Floor of a 50 kg spraying drone's hub, carrying arms, legs and equipment. 30 a year; wet, dusty work.

Datum: hub centre, x along one arm, y rearward, mm.

- Six arm forks, every 60°, 50 wide: spigots 5.9 diameter, 2.6 long at (192, ±21); M4 at (180, ±18), (203, ±21). Each spigot pair pulls 2.1 kN outward.
- Folded arms stop against the plate's edge, 230 out.
- Spacers, M4: (140, ±32) on each arm.
- Six side panels, 3 thick, centred 200 out between arms; tabs 20 wide, ±50 along each.
- Legs, M5: (±130, ±139), (±130, ±161). Tank cup, M5: centre. Boom struts, M6: (±214.5, 0).
- Pump bracket, M4: (±25, 176). Avionics tray, M4: (±19, −97), (±19, −175). Circuit board, M3: (±62.4, ±36).
- Grommet 12: (−52, 168). Aerials 6.35: (55, ±178).
- The closed hub must breathe.

The arms' pull lies in the plate's own plane, so a flat sheet is enough: 6061-T6, 3 mm, laser cut.

Each spigot brings about 1.06 kN. On 5.9 × 2.6 mm that is 69 MPa of bearing stress, well within the alloy. The spigot holes have to share that load and set each arm's direction, so they are drilled and reamed in a jig, not lasered. Screw holes keep normal clearance.

The outline is a hexagon 410 mm across flats with its corners on the arms. At 230 mm out, a bare corner would be only 23 mm wide, so a 52 mm tongue backs each fork and gives the folded arm a straight edge to stop on.

The panels' tabs drop into slots of 3.2 × 20.3 mm, which hold them without screws. Eight vent slots of 30 × 5 mm let the hub breathe. Each must be covered on the inside with a waterproof vent membrane, 36 × 11 mm, which leaves a 3 mm rim to stick down; open slots would let spray and dust in to the circuit board.

CAD program (FreeCAD, mm):

```python
"""Lower plate."""

from math import cos, radians, sin, tan
import FreeCAD as App
import Part
from FreeCAD import Vector

SIDES = (1, -1)
CLEAR = {3: 3.4, 4: 4.5, 5: 5.5, 6: 6.4}
ARMS = 6
ARM_ANGLES = [360 / ARMS * k for k in range(ARMS)]
ARM_Z = 449
PLATE, GAP = 3, 50
FLOOR_Z = ARM_Z - GAP / 2
BELLY_Z = FLOOR_Z - PLATE
HUB_FLAT = 205
FOLD_R = 238
FORK_W = 50
FORK_SCREWS = [(x, s * y) for x, y in ((-58, 18), (-35, 21)) for s in SIDES]  # along and across each arm, from its hinge pin at FOLD_R
SPIGOT_D = 6
SPIGOTS = [(-46, s * 21) for s in SIDES]
HEEL_BACK = 8
PLATE_TIP = FOLD_R - HEEL_BACK
SPACER_AT = (140, 32)  # along and across each arm
PANEL_FLAT = 198.5
PANEL_T = 3
TAB_W = 20
TAB_X = 50
AERIAL_D = 6.5
GROMMET_D = 12
VENTS, VENT_L, VENT_W = [(s * x, t * y) for x, y in ((84, 122), (104, 86)) for s in SIDES for t in SIDES], 30, 5
BOARD_SCREW_R = 72
BOARD_SCREW_ANGLES = (30, 150, 210, 330)
TRAY_Y = -136
DAMPER_AT = (19, 39)
STUB_AT = (55, 178)
PUMP_LEAD_AT = (-52, 168)
LEG_X = 130
LEG_Y = 150
LEG_LEAN = 16
LEG_BOLT_Y = 11
RAIL_RUN = 242
BRACKET_SCREW = (25, 176)
BOOM_RISE = 1.1
BOOM_PIVOT = 22
BOOM_UP = 18
STRUT_TOP = 202

X, Y, Z = Vector(1, 0, 0), Vector(0, 1, 0), Vector(0, 0, 1)


def turned(x, y, angle):
    """A point of the plane, turned anticlockwise about the origin."""
    a = radians(angle)
    return x * cos(a) - y * sin(a), x * sin(a) + y * cos(a)


def round_arms(x, y, mirrored=False):
    """A place on the first arm, repeated on every arm."""
    return [turned(x, s * y, a) for a in ARM_ANGLES for s in (SIDES if mirrored else (1,))]


def spot(place, *point):
    return tuple(place.multVec(Vector(*point)))


def leg_place(side, end):
    """At the top of a leg: z runs down the leg, x outward."""
    turn = App.Rotation(Z, 90 - 90 * side) * App.Rotation(Y, -LEG_LEAN) * App.Rotation(X, 180)
    return App.Placement(Vector(side * LEG_X, end * LEG_Y, BELLY_Z), turn)


def boom_place(side):
    """On the side rail's axis: x runs out along the boom."""
    x, _, z = spot(leg_place(side, 1), 0, 0, RAIL_RUN)
    return App.Placement(Vector(x, 0, z), App.Rotation(Z, 90 - 90 * side) * App.Rotation(Y, -BOOM_RISE))


STRUT_POST_X = spot(boom_place(1), BOOM_PIVOT, 0, BOOM_UP + STRUT_TOP)[0]
FORK_HOLES = [turned(FOLD_R + x, y, a) for a in ARM_ANGLES for x, y in FORK_SCREWS]
SPIGOT_HOLES = [turned(FOLD_R + x, y, a) for a in ARM_ANGLES for x, y in SPIGOTS]
SPACERS = round_arms(*SPACER_AT, mirrored=True)
LEG_BOLTS = [(s * LEG_X, e * LEG_Y + t * LEG_BOLT_Y) for s in SIDES for e in SIDES for t in SIDES]
BOARD_SCREWS = [turned(BOARD_SCREW_R, 0, a) for a in BOARD_SCREW_ANGLES]
DAMPERS = [(s * DAMPER_AT[0], t * DAMPER_AT[1]) for s in SIDES for t in SIDES]
BRACKET_HOLES = [(s * BRACKET_SCREW[0], BRACKET_SCREW[1]) for s in SIDES]
STUBS = [(STUB_AT[0], s * STUB_AT[1]) for s in SIDES]


def drills(places, diameter):
    """Cutters for round holes through the plate."""
    return [Part.makeCylinder(diameter / 2, PLATE + 2, Vector(x, y, -1)) for x, y in places]


def slot(x, y, length, width):
    """Cutter for a round-ended slot along x, through the plate."""
    r = width / 2
    c = length / 2 - r
    a, b = Vector(x - c, y - r, -1), Vector(x + c, y - r, -1)
    d, e = Vector(x + c, y + r, -1), Vector(x - c, y + r, -1)
    wire = Part.Wire([
        Part.LineSegment(a, b).toShape(),
        Part.Arc(b, Vector(x + c + r, y, -1), d).toShape(),
        Part.LineSegment(d, e).toShape(),
        Part.Arc(e, Vector(x - c - r, y, -1), a).toShape(),
    ])
    return Part.Face(wire).extrude(Vector(0, 0, PLATE + 2))


def plate_outline(tip):
    """The hexagon of both hub plates, with a tongue under each hinge and slots for the side panels."""
    half = FORK_W / 2 + 1
    r = 3
    m = r * (1 - cos(radians(45)))
    # where the side of a tongue leaves the hexagon
    root = HUB_FLAT / cos(radians(180 / ARMS)) - half * tan(radians(180 / ARMS))
    edges = []
    for angle in ARM_ANGLES:
        p = [Vector(*turned(x, y, angle), 0) for x, y in (
            (root, -half),
            (tip - r, -half), (tip - m, -half + m), (tip, -half + r),
            (tip, half - r), (tip - m, half - m), (tip - r, half),
            (root, half),
        )]
        following = Vector(*turned(root, -half, angle + 360 / ARMS), 0)
        edges += [
            Part.LineSegment(p[0], p[1]).toShape(),
            Part.Arc(p[1], p[2], p[3]).toShape(),
            Part.LineSegment(p[3], p[4]).toShape(),
            Part.Arc(p[4], p[5], p[6]).toShape(),
            Part.LineSegment(p[6], p[7]).toShape(),
            Part.LineSegment(p[7], following).toShape(),
        ]
    outline = Part.Face(Part.Wire(edges)).extrude(Vector(0, 0, PLATE))

    slot_t, slot_w = PANEL_T + 0.2, TAB_W + 0.3
    cutters = []
    for angle in ARM_ANGLES:
        for s in SIDES:
            corner = Vector(PANEL_FLAT + PANEL_T / 2 - slot_t / 2, s * TAB_X - slot_w / 2, -1)
            cutters.append(Part.makeBox(slot_t, slot_w, PLATE + 2, corner).rotated(Vector(0, 0, 0), Z, angle + 30))
    cutters += drills(FORK_HOLES + SPACERS, CLEAR[4])
    cutters += drills(SPIGOT_HOLES, SPIGOT_D)
    return outline.cut(cutters)


holes = drills([(STRUT_POST_X, 0), (-STRUT_POST_X, 0)], CLEAR[6])
holes += drills(LEG_BOLTS + [(0, 0)], CLEAR[5])
holes += drills(BRACKET_HOLES + [(x, TRAY_Y + y) for x, y in DAMPERS], CLEAR[4])
holes += drills(BOARD_SCREWS, CLEAR[3])
holes += drills([PUMP_LEAD_AT], GROMMET_D)
holes += drills(STUBS, AERIAL_D)
holes += [slot(x, y, VENT_L, VENT_W) for x, y in VENTS]

result = plate_outline(PLATE_TIP).cut(holes)
Part.show(result)
```
